The work chuck of a small five-axis router turns in this housing. Datum is the seat of the front bearing's flange, on the chuck's axis.

Two flanged bearings, 12 x 24 x 6 with a flange of 26.5 x 1.5, go in from opposite ends. The back of the chuck is 4.5 ahead of the datum. A 6 mm carrier plate has its front face 17 behind the datum, with a central hole of 28 and four M3 screws from behind on a 36 circle. A belt pulley starts 25.5 behind the datum. The spacer between the inner rings is cut to suit whatever bearing distance you choose. A motor stands 48 to one side of the axis.

The worst push is 100 N sideways, 99 ahead of the datum. Coolant splashes; the bearings are sealed. One per machine, 400 a year.

A long lever on two small bearings calls for the widest spacing that fits. The housing therefore runs through the carrier plate: a 44 mm body 17 long, then a spigot 4 long inside the plate's hole. The flange seats are 21 apart and the bearing middles 18.

The front bearing takes 100 x (100.5 + 18) / 18 = 658 N. On 24 x 4.5 mm of seat that is 6 MPa, light for 6061-T6.

The rear flange ends 22.5 behind the datum, still inside the plate and 3 mm clear of the pulley.

It is round, so it is turned. Spigot and bearing seat are cut in one chucking, which puts the chuck's axis true to the plate. The spigot is 27.96 for the 28 hole. The bore is 23.99, a light press, and runs straight through with a 0.5 lead-in at both mouths. Four blind M3 threads, 7.5 deep, take the plate's screws and leave the front face closed.

The part in OpenSCAD (millimetres):

```openscad
// Chuck housing.

$fn = 96;
eps = 0.01;

LEAD_IN = 0.5;  // chamfer on bores and shaft ends
F6901_D = 24;
SEAT_TIGHT = 0.01;
CRADLE_DROP = 17;

// chuck housing
HUB_D = 44;
HUB_SPIGOT_D = 28;
HUB_SPIGOT_L = 4;
HUB_PCD = 36;
SEAT_PLAY = 0.04;

// M3 screws of the cradle plate
SCREW_D = 3;
SCREW_PITCH = 0.5;
SCREW_DEPTH = 7.5;

HUB_BOTTOM = CRADLE_DROP + HUB_SPIGOT_L;

// Blind tapped hole that runs up from the origin.
module tapped(d, pitch, depth) {
    translate([0, 0, -eps]) {
        cylinder(d = d, h = depth + eps);
        cylinder(d = d - pitch, h = depth + 3 * pitch + eps);
    }
}

// Flange and spigot, with a lead-in at both mouths of the bore.
module body() {
    hub_r = HUB_D / 2;
    spigot_r = (HUB_SPIGOT_D - SEAT_PLAY) / 2;
    bore_r = (F6901_D - SEAT_TIGHT) / 2;  // two bearings F6901, back to back

    rotate_extrude()
        polygon([
            [bore_r, -HUB_BOTTOM + LEAD_IN],
            [bore_r + LEAD_IN, -HUB_BOTTOM],
            [spigot_r - LEAD_IN, -HUB_BOTTOM],
            [spigot_r, -HUB_BOTTOM + LEAD_IN],
            [spigot_r, -CRADLE_DROP],
            [hub_r, -CRADLE_DROP],
            [hub_r, -LEAD_IN],
            [hub_r - LEAD_IN, 0],
            [bore_r + LEAD_IN, 0],
            [bore_r, -LEAD_IN]
        ]);
}

difference() {
    body();
    for (k = [0:3])
        rotate([0, 0, 45 + 90 * k])
            translate([HUB_PCD / 2, 0, -CRADLE_DROP])
                tapped(SCREW_D, SCREW_PITCH, SCREW_DEPTH);
}
```
